Farm crews knock their syringes against pens, and this piece shields the upturned glass vial on top while its level stays visible and fingers can still pull it off. Along the vial's axis, from the rim of the barrel's dish, a 37 × 2 outside thread runs from −7.5 to 0, a spike's 34.4 mm flange, with one gap 6.8 mm wide in its rim, lies from 0 to 1.6 and must be clamped down, a 26 mm guide ring rises to 16.5, and the vial's cap rests at 7.3; the vial is 52 mm across and 95 mm high, and the barrel's tail comes within 27 mm of the axis at −2, the handle's top within 48 mm at 46. The flange pushes up with 48 N in use and 410 N when a blocked pump is gripped hard; it is unscrewed by hand and washed hot, 100,000 a year.

PP is tough against knocks, light and cheap, and lets light through. The wall is 1.8 mm, and the shape widens all the way up, so core and cavity leave it freely.

At the foot a thread is formed by an unscrewing pin in the cavity. Above it a ledge with a 32.6 mm bore overlaps the flange's rim by 0.9 mm and clamps it. The 410 N bears on about 89 mm², or 4.6 MPa.

The side opens from 39.6 mm at the foot to about 62 mm, and 63 mm over the bead. Inside, the knee leaves about 56 mm for the 52 mm vial. Two windows, 27.5 mm wide and 35 mm high, show the level. Between two tall lobes the rim is scooped out, 28 mm wide, so fingers reach the glass. A bead stiffens the rim.

It ends 63 mm above the cap's face. The last 32 mm of glass stay bare, which gives a hold for pulling but no shield.

The part in build123d (millimetres):

```python
"""Basket. Z runs up the vial's axis; the rim of the barrel's dish, the brief's zero, lies at z = 31."""

from build123d import *

DISH_THREAD = 37
DISH_BORE = 32.6
SPIKE_FLANGE_TOP = 32.6
BASKET_WALL, BASKET_FOOT, BASKET_KNEE, BASKET_TOP = 1.8, 23.5, 65, 101.5
FOOT_R, KNEE_R, TOP_R, BEAD_H, BEAD_T = 19.8, 30.3, 30.8, 2.2, 0.7
WINDOW_W, WINDOW_FROM, WINDOW_TO, SCOOP_W, SCOOP_FLOOR = 27.5, 36.5, 71.5, 28, 71.5


def basket_solid(out):
    """The basket's outside, moved out by so much."""
    with BuildPart() as solid:
        with BuildSketch(Plane.XZ) as side:
            Polygon((0, BASKET_FOOT), (FOOT_R + out, BASKET_FOOT), (KNEE_R + out, BASKET_KNEE), (TOP_R + out, BASKET_TOP + 1),
                    (0, BASKET_TOP + 1), align=None)
            fillet(side.vertices().group_by(Axis.Y)[1], 40 + out)
        revolve(axis=Axis.Z)
    return solid.part


def basket_rim(drop):
    """All that lies under the rim, lowered by so much: two tall lobes with a scoop between them."""
    with BuildPart() as under:
        with BuildSketch(Plane.YZ) as side:
            top, floor, half = BASKET_TOP - drop, SCOOP_FLOOR - drop, SCOOP_W / 2 + drop
            Polygon((-50, 0), (50, 0), (50, top), (half + 0.6, top), (half - 0.6, floor), (0.6 - half, floor), (-half - 0.6, top),
                    (-50, top), align=None)
            fillet(side.vertices().group_by(Axis.Y)[1], half - 1.5)
            fillet(side.vertices().group_by(Axis.Y)[-1].sort_by(Axis.X)[1:3], 8 - drop)
        extrude(amount=50, both=True)
    return under.part


with BuildPart() as bead:
    add(basket_solid(BEAD_T))
    add(basket_rim(BEAD_H), mode=Mode.SUBTRACT)
with BuildPart() as hollow:
    add(basket_solid(-BASKET_WALL))
    split(bisect_by=Plane.XY.offset(SPIKE_FLANGE_TOP + BASKET_WALL))
with BuildPart() as basket:
    add([basket_solid(0), bead.part])
    add(basket_rim(0), mode=Mode.INTERSECT)
    fillet(basket.edges().sort_by(Axis.Z)[0], 1)
    add(hollow.part, mode=Mode.SUBTRACT)
    with BuildSketch(Plane.XZ):  # thread, and the ledge that clamps the spike's flange
        Polygon((0, BASKET_FOOT), (DISH_THREAD / 2, BASKET_FOOT), (DISH_THREAD / 2, SPIKE_FLANGE_TOP),
                (DISH_BORE / 2, SPIKE_FLANGE_TOP), (DISH_BORE / 2, WINDOW_FROM), (0, WINDOW_FROM), align=None)
    revolve(axis=Axis.Z, mode=Mode.SUBTRACT)
    with BuildSketch(Plane.XZ), Locations((0, (WINDOW_FROM + WINDOW_TO) / 2)):
        SlotOverall(WINDOW_TO - WINDOW_FROM, WINDOW_W, rotation=90)
    extrude(amount=TOP_R + 1, both=True, mode=Mode.SUBTRACT)

result = basket.part
```
